- Ring round one propeller of a small four-rotor drone, clamped between motor and arm.
- Datum: motor axis, at the arm's top face.
- Above: a 14 mm motor with four M2 screws on a 9 mm circle. Its shaft end stands out below its base.
- Below: the arm, with the same four holes. A foot's barb, 4.8 mm across, rises 1.1 mm at the centre.
- Propeller: 50.8 mm.
- Room: the drone's body begins 32 mm from the axis; the next motor axis is 69 mm away, with the same guard on it.
- Loads on the upper rim, inwards: 6 N steady and an 18 N knock, with nothing broken and the blades clear.
- Air must pass down through it. The motor's wires leave sideways, and a guard must come off without unsoldering them.
- 8,000 a year.

Polycarbonate takes a knock and springs back, and 8,000 a year pays for a mould. The shape opens in a straight pull.

A 55 mm bore leaves 2.1 mm round the blades. The band is 1.2 mm thick, stiffened by a rolled lip of 30.5 mm radius, which stays 1.5 mm off the body and 8 mm off the next guard.

Three struts carry the band and leave the rest open to the air. Each forks into two posts, so the band has six supports. A rib stiffens each stem and stays clear of the motor. I estimate that the band touches the blades at 23 N on a post and 20 N between struts: ample for 6 N, and just enough for 18 N. A 54 mm bore would fall short between struts: its gap of 1.6 mm closes there at 16 N, or 0.1 mm per newton. The wider ring is some 6% softer, so 18 N pushes it in by 1.9 mm, 0.2 mm less than its gap. This needs a test before the mould is cut.

With the propeller off, the motor slips through between two stems, still wired. The hub has a 4.2 mm hole for the shaft end and a 5 mm relief for the foot's barb.

The model, in build123d:

```python
"""Guard."""

import math
from build123d import *

M2_CLEAR = 2.2
DRILL_POINT = 118
SEAT_PCD = 9
SEAT_BORE = 4.2                         # in the hub it clears the motor's shaft and clip, in the arm's tip it takes the foot
CORNER_R = 0.8
GUARD_H, LIP_R, LIP_T, LIP_FLARE, LIP_ROLL = 21.5, 30.5, 1.9, 1.6, 1
BORE_R = 27.5                           # 2.1 clear of a 2 inch (50.8) propeller: an 18 N knock takes 1.9
BAND_T, BAND_Z, BAND_DRAFT = 1.2, 15.4, 0.1
HUB_R, HUB_FLAT, HUB_T = 7.8, 7.6, 3.2
RELIEF_D, RELIEF_H = 5, 1.5             # room under the hub for the foot's barb
FORK_UNDER, FORK_OVER = (18, 5.5), (17, 8.5)
KNEE_UNDER, KNEE_OVER = (25.3, 6.8), (23.9, 9.1)
SHIN_UNDER, SHIN_OVER = (BORE_R + BAND_T - BAND_DRAFT, 11.8), (BORE_R, 14.4)
STRUTS, STEM_W, POST_W = 3, 4.4, 2.7
FORK_X, CROTCH_X, FORK_ANGLE = 18.3, 21.2, 19
KNEE_OUTER, KNEE_INNER = 23.3, 24.5
BEND_R, HUB_BLEND, KNEE_BLEND, ARCH_R, STRUT_EDGE = 3, 5, 1, 3.5, 0.5
RIB_CREST = ((5, 2.4), (7.8, 3.4), (9.6, 5.9), (17.2, 9.8), (19.8, 7.5))    # a round rib on each stem; it rises clear of a 14 mm motor
RIB_W, RIB_BEND, RIB_EDGE = 3.2, 2.5, 1
ON_BASE = (Align.CENTER, Align.CENTER, Align.MIN)
DOWN = (0, 0, -1)


def polar(radius, angle):
    return Vector(radius, 0).rotate(Axis.Z, angle)


def point_depth(diameter):
    """How far a drill's point runs ahead of that diameter."""
    return diameter / 2 / math.tan(math.radians(DRILL_POINT / 2))


def corners_at(sketch, *points):
    """The sketch's corners that lie nearest to the points."""
    return [sketch.vertices().sort_by_distance(Vector(*point))[0] for point in points]


def guard_section():
    """Half section of the dish that hub, struts, band and lip are cut from."""
    under = [(HUB_FLAT, 0), FORK_UNDER, KNEE_UNDER, SHIN_UNDER]
    over = [SHIN_OVER, KNEE_OVER, FORK_OVER, (HUB_R, HUB_T)]
    neck, rim, mouth = (BORE_R + BAND_T + BAND_DRAFT, GUARD_H - LIP_T), (LIP_R, GUARD_H), (BORE_R + BAND_DRAFT, GUARD_H)
    with BuildSketch() as section:
        Polygon((0, 0), *under, neck, (LIP_R, GUARD_H - LIP_T), rim, mouth, *over, (0, HUB_T), align=None)
        fillet(corners_at(section, *under, *over), BEND_R)
        fillet(corners_at(section, mouth), LIP_FLARE)
        fillet(corners_at(section, rim), LIP_ROLL)
        fillet(corners_at(section, neck), CORNER_R)
    return section.sketch


def post_point(radius, way):
    """A point in plan on the outer (way 1) or inner (-1) side of a fork's post."""
    return polar(radius, FORK_ANGLE) + polar(way * POST_W / 2, FORK_ANGLE + 90)


def guard_openings():
    """Plan of the six openings round the forked struts."""
    reach = LIP_R + ARCH_R
    with BuildSketch() as fork:
        Polygon((0, 0), (CROTCH_X, 0), post_point(KNEE_INNER, -1), post_point(2 * reach, -1), post_point(2 * reach, 1), post_point(KNEE_OUTER, 1),
                (FORK_X, STEM_W / 2), (0, STEM_W / 2), align=None)
        mirror(about=Plane.XZ)
        Circle(HUB_R)
    with BuildSketch() as openings:
        Circle(reach)
        with PolarLocations(0, STRUTS):
            add(fork.sketch, mode=Mode.SUBTRACT)
        fillet([corner for corner in openings.vertices() if Vector(corner).length < FORK_X], HUB_BLEND)
        fillet([corner for corner in openings.vertices() if FORK_X < Vector(corner).length < LIP_R], KNEE_BLEND)
    return openings.sketch


# Milky translucent polycarbonate; one shape serves all four corners
with BuildPart() as flare:          # each post flares into the band
    with BuildSketch(Plane.YZ.offset(KNEE_INNER + KNEE_BLEND)):
        with Locations((0, BAND_Z - ARCH_R)):
            Rectangle(POST_W + 2 * ARCH_R, ARCH_R, align=(Align.CENTER, Align.MIN))
            with GridLocations(POST_W + 2 * ARCH_R, 0, 2, 1):
                Circle(ARCH_R, mode=Mode.SUBTRACT)
    extrude(amount=LIP_R, dir=(1, 0, 0))
with BuildPart() as openings:
    extrude(Plane.XY.offset(BAND_Z) * guard_openings(), GUARD_H, dir=DOWN)
    for angle in (-FORK_ANGLE, FORK_ANGLE):
        with PolarLocations(0, STRUTS, angle):
            add(flare.part, mode=Mode.SUBTRACT)
with BuildPart() as rib:
    with BuildSketch(Plane.XZ) as side:
        Polygon(*reversed(RIB_CREST), (RIB_CREST[0][0], 0), (HUB_FLAT - RIB_EDGE, 0), align=None)
        fillet(corners_at(side, *RIB_CREST[1:-1]), RIB_BEND)
    extrude(amount=RIB_W / 2, both=True)
    crest = [edge for face in rib.faces() if face.normal_at().Z > 0.1 for edge in face.edges().filter_by(Plane.XZ)]
    fillet(crest, RIB_EDGE)
with BuildPart() as guard:
    revolve(Plane.XZ * guard_section(), Axis.Z)
    add(openings.part, mode=Mode.SUBTRACT)
    fillet(guard.edges(Select.NEW), STRUT_EDGE)
    with PolarLocations(0, STRUTS):
        add(rib.part)
    with PolarLocations(SEAT_PCD / 2, 4):
        Hole(M2_CLEAR / 2)
    Hole(SEAT_BORE / 2)
    Cylinder(RELIEF_D / 2, RELIEF_H, align=ON_BASE, mode=Mode.SUBTRACT)
    with Locations((0, 0, RELIEF_H)):
        Cone(RELIEF_D / 2, 0, point_depth(RELIEF_D), align=ON_BASE, mode=Mode.SUBTRACT)

result = guard.part
```
